Each steered wheel of a 2.2 t carrier hangs on this piece at its axle's end. Origin: the kingpin's middle; z up the kingpin, x outward.

- It turns 31° one way and about 26° the other round a fixed boss, 136 mm high, with a 39 mm radius.
- Two flanged pins enter from z ±90: 40 mm pilots, four M12 on a 70 mm circle at 45°. On top, two 12 mm dowels at x ±35 hold a steering arm.
- The wheel unit bolts to a flat face 60 mm out along the wheel's axis, which dips 7° from x. Spigot 60 mm, 6 mm long; four M12 from inboard, at ±55 mm fore and aft, ±36 mm up and down.
- At full turn a fixed stop meets it on the plane x = 14, 43 to 66 mm from the middle.
- Load: 16 kN upward, 155 mm out.
- 40 a year, left and right.

The boss must sit inside and the wheel's screws must go in from behind, so I make an open yoke: two 20 mm jaws, 2 mm clear of the boss's ends, tied by a cheek on either side. At 40 a year it is milled from an S355 block, without a pattern.

The pocket between the cheeks is 86 mm wide and reaches 42 mm out, which leaves the boss 4 mm at the sides and 3 mm in front. Each cheek is 25 mm thick, and the wheel's screws run down its middle. Their heads sit in 20 mm counterbores, 38 mm behind the face. The load tries to tip the wheel unit with 16 kN x 95 mm, so a row of two screws holds 1,520 / 72 = 21 kN.

The cheeks' inboard edges lie at x = 14 and land flat on the stop. Front and rear halves are alike, so one knuckle fits left and right.

The model, in CadQuery:

```python
"""Knuckle. Two cheeks beside the axle's boss tie the jaws together and take the spindle's screws."""

import math
import cadquery as cq


def sin(degrees):
    return math.sin(math.radians(degrees))


def cos(degrees):
    return math.cos(math.radians(degrees))


TRACK = 1370
WHEEL_X = TRACK / 2
MOUNT_A = -95
SPINDLE_PILOT_D = 60
PILOT_DEEP = 7
PIVOT_SEAL = (40, 62, 7)
MOUNT_HOLES = [(x * 55, y * 36) for x in (1, -1) for y in (1, -1)]
KNUCKLE_GRIP = 38
BOSS_HALF = 68
JAW = 20
JAW_GAP = 2
JAW_R = 48
CAP_CIRCLE = 70
CAP_SCREW = 12
CAP_HOLES = [(CAP_CIRCLE / 2 * cos(a), CAP_CIRCLE / 2 * sin(a)) for a in (45, 135, 225, 315)]
DOWEL_HOLES = [(way * CAP_CIRCLE / 2, 0) for way in (1, -1)]
DOWEL_D = 12
DOWEL_PRESS = 0.02
JAW_IN, JAW_OUT = BOSS_HALF + JAW_GAP, BOSS_HALF + JAW_GAP + JAW
KINGPIN_X = 530
KINGPIN_LEAN = 7
KNUCKLE_HALF, KNUCKLE_BACK, KNUCKLE_FLARE, CHEEK, THROAT, THROAT_HALF, THROAT_R = 68, 74, 40, 14, 42, 43, 4
KNUCKLE_FACE = WHEEL_X + MOUNT_A - KINGPIN_X
DOWEL_SUNK = 14
HUB_SEAT = cq.Plane(
    origin=(KNUCKLE_FACE * cos(KINGPIN_LEAN), 0, -KNUCKLE_FACE * sin(KINGPIN_LEAN)),
    xDir=(0, 1, 0),
    normal=(cos(KINGPIN_LEAN), 0, -sin(KINGPIN_LEAN)),
)  # the face that takes the wheel drive


def knuckle_outline():
    nose, neck = (-JAW_R * sin(KNUCKLE_FLARE), JAW_R * cos(KNUCKLE_FLARE)), (KNUCKLE_HALF * cos(KNUCKLE_FLARE) - JAW_R) / sin(KNUCKLE_FLARE)
    return (
        cq.Workplane("XY")
        .moveTo(*nose)
        .lineTo(neck, KNUCKLE_HALF)
        .lineTo(KNUCKLE_BACK, KNUCKLE_HALF)
        .lineTo(KNUCKLE_BACK, -KNUCKLE_HALF)
        .lineTo(neck, -KNUCKLE_HALF)
        .lineTo(nose[0], -nose[1])
        .threePointArc((-JAW_R, 0), nose)
        .close()
    )


def throat_outline():
    """The pocket between the cheeks, seen along x."""
    return cq.Sketch().rect(2 * THROAT_HALF, 2 * JAW_IN).vertices().fillet(10.5)


def throat():
    return (
        cq.Workplane("YZ", origin=(THROAT, 0, 0))
        .placeSketch(throat_outline())
        .extrude(CHEEK - THROAT - 2 * THROAT_R)
        .faces(">X")
        .edges()
        .fillet(THROAT_R)
    )


jaw_gap = (
    cq.Workplane("XY")
    .box(3 * JAW_R, 2 * KNUCKLE_HALF, 2 * JAW_IN)
    .edges("|Y")
    .fillet(THROAT_R)
    .translate((CHEEK - 3 * JAW_R / 2, 0, 0))
)

knuckle = (
    knuckle_outline()
    .extrude(JAW_OUT, both=True)
    .copyWorkplane(cq.Workplane("XY", origin=(0, 0, JAW_OUT)))
    .pushPoints([(0, 0)])
    .hole(PIVOT_SEAL[0])
    .edges(cq.selectors.RadiusNthSelector(0))
    .chamfer(0.5)
    .cut(jaw_gap)
    .cut(throat())
    .pushPoints(CAP_HOLES)
    .hole(CAP_SCREW)
    .pushPoints(DOWEL_HOLES)
    .hole(DOWEL_D - DOWEL_PRESS, DOWEL_SUNK)
    .pushPoints(DOWEL_HOLES)
    .hole(5, JAW + THROAT_R)
)

knuckle = (
    knuckle
    .cut(cq.Workplane(HUB_SEAT).rect(240, 240).extrude(40))
    .cut(cq.Workplane(HUB_SEAT).circle(SPINDLE_PILOT_D / 2).extrude(-PILOT_DEEP))
    .cut(cq.Workplane(HUB_SEAT).pushPoints(MOUNT_HOLES).circle(6.75).extrude(-KNUCKLE_GRIP))
    .cut(cq.Workplane(HUB_SEAT).workplane(offset=-KNUCKLE_GRIP).pushPoints(MOUNT_HOLES).circle(10).extrude(-20))
)

result = knuckle
```
